On each side of a machine's lid, a gas spring pushes on a pivot that this part forms. The spring's eye is 6 mm wide with an 8.1 mm hole, and must turn freely as the lid swings through 70 degrees. Taking the middle of the eye as datum, the near face of the 3 mm steel lid arm is 9 mm to one side, with a 6.2 mm hole for an M6 screw. The screw's 10.5 mm head sits on the far side of the eye. If someone pushes the open lid against its stop, the eye pulls across the pivot with 630 N. The machine is used indoors; yearly need is 30,000.

The screw must be tightened hard while the eye stays free, so a solid steel bush takes the clamping force. Its 8 mm journal is 6.3 mm long, which leaves the 6 mm eye 0.3 mm of side play between screw head and collar.

The collar fills the remaining 5.9 mm to the arm. At 14 mm diameter it gives the joint a broad foot: 630 N at 9 mm tips it with 5.7 N m, and about 2.7 kN of screw tension keeps the foot closed. An 8 mm foot would need 3.6 kN.

At the journal's root the bending stress is 630 x 3.1 / 33 mm³ = 59 MPa, low for C45. The part is turned and drilled on the bar, with a 6.1 mm bore for the screw, and zinc-plated against rust.

CAD program (FreeCAD, mm):

```python
"""Strut bush."""

import FreeCAD as App
import Part
from FreeCAD import Vector

PLATE_T = 3
ARM_X = -12
BUSH_D, BUSH_BORE, BUSH_COLLAR, BUSH_X = 8, 6.1, 14, (-3.1, 3.2)  # the strut's pin on the lid: a steel bush, bolted hard to the arm by its collar

bottom = ARM_X + PLATE_T
collar = Part.makeCylinder(BUSH_COLLAR / 2, BUSH_X[0] - bottom, Vector(0, 0, bottom))
sleeve = Part.makeCylinder(BUSH_D / 2, BUSH_X[1] - BUSH_X[0], Vector(0, 0, BUSH_X[0]))
bore = Part.makeCylinder(BUSH_BORE / 2, BUSH_X[1] - bottom + 2, Vector(0, 0, bottom - 1))

bush = collar.fuse(sleeve).removeSplitter().cut(bore).removeSplitter()

result = bush
Part.show(result)
```
